Please design the left main wall of a tracked mower's frame, 200 a year. x runs outward from the mower's middle, y rearward, z up from the floor.

The deck moves inside x 479, up to z 383; the track starts at x 500. Drive reducer: y 720, z 265, spigot 80, four M8 on a 95 circle, 280 N m peak. Its motor reaches x 464 behind y 600. Carrier axle: M10 at y 140, z 313. A sill runs outside at z 120 to 170. Above it two outriggers, tubes 50 wide with 2 mm walls, are welded on at y −255 and −170, z 195 to 235.

Seated at z 430: front tube at y −420; lift blocks, M10 at x 424, y −340 ± 26 and 280 ± 26; shell, M8 at x 467, y −350, 200, 480; fender, M8 at x 438, y −200, 400. Cable grommets 27 wide sit at x 390, y 120 and 500.

This side may carry the whole 4.1 kN, in mud and rain.

The wall has only x 479 to 500 to stand in, yet must offer a level seat at z 430. One folded sheet does both: 4 mm S355, laser-cut, with the wall at x 486 to 490 and a ledge reaching in to x 370. That leaves 7 to the deck and 10 to the track.

Each reducer bolt passes 280 N m / 4 / 47.5 mm = 1.5 kN into the wall, 46 MPa of bearing pressure on 8 × 4.

Two windows, 225 and 290 long and 170 high, save mass. They leave a 70 high chord along the sill and a 120 wide post for the carrier axle. The front window starts only at y −135, which leaves 10 behind the rear outrigger for its weld. From y −150 it would cut 5 under that tube: the back wall would have no metal to be welded to, and mud would get in. Behind y 595 the ledge is cut back to x 466, 2 clear of the motor.

The lift blocks get slots with 4 of travel across the mower, because a welded frame strays. The grommets get 30 mm holes, so that their collars pass.

The model, in FreeCAD:

```python
"""Left side plate."""

import math
import FreeCAD as App
import Part
from FreeCAD import Vector

SIDES = (-1, 1)
CLEAR = {3: 3.4, 4: 4.5, 5: 5.5, 6: 6.6, 8: 9, 10: 11, 12: 13}  # clearance holes
EDGE_BREAK = 0.3  # brushed onto the cut edges of sheet that a hand meets
SHELL_BOLT_X, SHELL_BOLT_Y = 467, (-350, 200, 480)
FENDER_BOLT_X = 438
FENDER_BOLT_Y = (-200, 400)
PLATE_T, PLATE_R = 4, 4
PLATE_X, PLATE_TOP, PLATE_LOW = 490, 430, 115
PLATE_FRONT, PLATE_KNEE, PLATE_REAR = -450, -330, 800
LEDGE_X, LEDGE_END, LEDGE_NARROW_X = 370, 595, 466
PLATE_WINDOWS = [(-22.5, 270, 225, 170), (355, 270, 290, 170)]  # y, z, length, height; the first leaves 10 behind the rear outrigger for its weld
LEDGE_TUBE = (40, 30)  # it carries the lift cylinder's lug, and is the conduit for the cables
CONDUIT_Y = (500, 120, -415)
CONDUIT_HOLE = 20
TRACK_T = 14
LUG_H = 16
ROLLER_R = 65
ROLLER_FIRST = -315
ROLLER_PITCH = 310
ROLLERS = 4
ROLLER_Z = LUG_H + TRACK_T + ROLLER_R
ROLLER_Y = [ROLLER_FIRST + k * ROLLER_PITCH for k in range(ROLLERS)]
IDLER_Y, IDLER_Z, IDLER_R = -488.5, 252, 88
SPROCKET_Y = 720
SPROCKET_Z = 265
SPROCKET_R = 110
CARRIER_Y = 140
CARRIER_R = 45
REDUCER_PCD = 95
REDUCER_SPIGOT = 80
PIVOT_Y = (-340, 280)
BLOCK_X = 424
BLOCK_BOLTS = 52


def polar(length, degrees):
    return Vector(length * math.cos(math.radians(degrees)), length * math.sin(math.radians(degrees)), 0)


def outline(points, radius):
    """A flat face through the points, its corners rounded."""
    arcs = []
    for before, corner, after in zip(points[-1:] + points[:-1], points, points[1:] + points[:1]):
        u, v = (before - corner).normalize(), (after - corner).normalize()
        half = u.getAngle(v) / 2
        back = radius / math.tan(half)
        middle = corner + (u + v).normalize() * (radius / math.sin(half) - radius)
        arcs.append(Part.Arc(corner + u * back, middle, corner + v * back))
    edges = []
    for arc, following in zip(arcs, arcs[1:] + arcs[:1]):
        edges.append(arc.toShape())
        edges.append(Part.LineSegment(arc.EndPoint, following.StartPoint).toShape())
    return Part.Face(Part.Wire(edges))


def bent_section(y):
    """The section of the bent sheet, across the plate at y."""
    outer = PLATE_R + PLATE_T
    cx, cz = PLATE_X - outer, PLATE_TOP - outer  # centre of the bend

    def at(x, z):
        return Vector(x, y, z)

    def on_bend(radius):
        return at(cx + radius * math.sqrt(0.5), cz + radius * math.sqrt(0.5))

    edges = [
        Part.LineSegment(at(PLATE_X, PLATE_LOW), at(PLATE_X, cz)),
        Part.Arc(at(PLATE_X, cz), on_bend(outer), at(cx, PLATE_TOP)),
        Part.LineSegment(at(cx, PLATE_TOP), at(LEDGE_X, PLATE_TOP)),
        Part.LineSegment(at(LEDGE_X, PLATE_TOP), at(LEDGE_X, LEDGE_UNDER)),
        Part.LineSegment(at(LEDGE_X, LEDGE_UNDER), at(cx, LEDGE_UNDER)),
        Part.Arc(at(cx, LEDGE_UNDER), on_bend(PLATE_R), at(PLATE_X - PLATE_T, cz)),
        Part.LineSegment(at(PLATE_X - PLATE_T, cz), at(PLATE_X - PLATE_T, PLATE_LOW)),
        Part.LineSegment(at(PLATE_X - PLATE_T, PLATE_LOW), at(PLATE_X, PLATE_LOW)),
    ]
    return Part.Face(Part.Wire([e.toShape() for e in edges]))


def slot(x, y, z, length, width):
    """A flat slot along x, length between the centres of its ends."""
    a, b, r = x - length / 2, x + length / 2, width / 2
    edges = [
        Part.LineSegment(Vector(a, y - r, z), Vector(b, y - r, z)),
        Part.Arc(Vector(b, y - r, z), Vector(b + r, y, z), Vector(b, y + r, z)),
        Part.LineSegment(Vector(b, y + r, z), Vector(a, y + r, z)),
        Part.Arc(Vector(a, y + r, z), Vector(a - r, y, z), Vector(a, y - r, z)),
    ]
    return Part.Face(Part.Wire([e.toShape() for e in edges]))


def sheet_edges(part, t):
    """The cut edges on both faces of the sheet: not those across its thickness, nor the lines where the bend begins and ends."""
    bend = PLATE_R + t
    return [
        e for e in part.Edges
        if abs(e.Length - t) > 1e-3  # the short sides of the slots follow their ends
        and abs(e.CenterOfMass.x - (PLATE_X - bend)) > 1e-3
        and abs(e.CenterOfMass.z - (PLATE_TOP - bend)) > 1e-3
    ]


LEDGE_UNDER = PLATE_TOP - PLATE_T
CONDUIT_X = LEDGE_X + LEDGE_TUBE[0] / 2
TRACK_WHEELS = [(ROLLER_Y[0], ROLLER_Z, ROLLER_R), (ROLLER_Y[-1], ROLLER_Z, ROLLER_R), (SPROCKET_Y, SPROCKET_Z, SPROCKET_R), (IDLER_Y, IDLER_Z, IDLER_R)]


def runs(wheels):
    """For a band round (u, v, radius) wheels, anticlockwise: the outward direction of the run that leaves each, in degrees."""
    pairs = zip(wheels, wheels[1:] + wheels[:1])
    return [math.degrees(math.atan2(b[1] - a[1], b[0] - a[0]) - math.acos((a[2] - b[2]) / math.dist(a[:2], b[:2]))) for a, b in pairs]


TOP_RUN = polar(1, runs(TRACK_WHEELS)[2])
CARRIER_Z = SPROCKET_Z + (SPROCKET_R - CARRIER_R - (CARRIER_Y - SPROCKET_Y) * TOP_RUN.x) / TOP_RUN.y  # it touches the top run

shape = [(PLATE_FRONT, PLATE_TOP + 20), (PLATE_FRONT, 355), (PLATE_KNEE, 295), (PLATE_KNEE, PLATE_LOW), (PLATE_REAR - 30, PLATE_LOW), (PLATE_REAR, PLATE_LOW + 30), (PLATE_REAR, PLATE_TOP + 20)]
sheet = bent_section(PLATE_FRONT - 50).extrude(Vector(0, PLATE_REAR - PLATE_FRONT + 100, 0))
blank = outline([Vector(0, y, z) for y, z in shape], 10).extrude(Vector(PLATE_X + 10, 0, 0))
plate = sheet.common(blank)

# through the upright web
through = 3 * PLATE_T
web_x = PLATE_X - 2 * PLATE_T
cuts = []
for y, z, length, height in PLATE_WINDOWS:
    corners = [Vector(web_x, y + i * length / 2, z + j * height / 2) for i, j in ((-1, -1), (1, -1), (1, 1), (-1, 1))]
    cuts.append(outline(corners, 25).extrude(Vector(through, 0, 0)))
web_holes = [(CARRIER_Y, CARRIER_Z, CLEAR[10] / 2), (SPROCKET_Y, SPROCKET_Z, REDUCER_SPIGOT / 2 + 0.25)]
for k in range(4):
    bolt = polar(REDUCER_PCD / 2, 45 + 90 * k)
    web_holes.append((SPROCKET_Y + bolt.x, SPROCKET_Z + bolt.y, CLEAR[8] / 2))
for y, z, radius in web_holes:
    cuts.append(Part.makeCylinder(radius, through, Vector(web_x, y, z), Vector(1, 0, 0)))

# through the ledge
ledge_z = LEDGE_UNDER - PLATE_T
x0, x1 = LEDGE_NARROW_X - PLATE_X, LEDGE_NARROW_X
y0, y1 = LEDGE_END, LEDGE_END + PLATE_REAR
corners = [Vector(x0, y0, ledge_z), Vector(x1, y0, ledge_z), Vector(x1, y1, ledge_z), Vector(x0, y1, ledge_z)]
cuts.append(outline(corners, 5).extrude(Vector(0, 0, through)))  # room for the motor
ledge_holes = [(SHELL_BOLT_X, y, CLEAR[8] / 2) for y in SHELL_BOLT_Y]
ledge_holes += [(FENDER_BOLT_X, y, CLEAR[8] / 2) for y in FENDER_BOLT_Y]
for y in PIVOT_Y:
    for k in SIDES:
        cuts.append(slot(BLOCK_X, y + k * BLOCK_BOLTS / 2, ledge_z, 4, CLEAR[10]).extrude(Vector(0, 0, through)))  # they take up what the welded frame strays
ledge_holes += [(CONDUIT_X, y, CONDUIT_HOLE / 2 + 5) for y in CONDUIT_Y[:2]]  # round the grommets
for x, y, radius in ledge_holes:
    cuts.append(Part.makeCylinder(radius, through, Vector(x, y, ledge_z)))

plate = plate.cut(cuts)
plate = plate.makeChamfer(EDGE_BREAK, sheet_edges(plate, PLATE_T))

result = plate
Part.show(result)
```
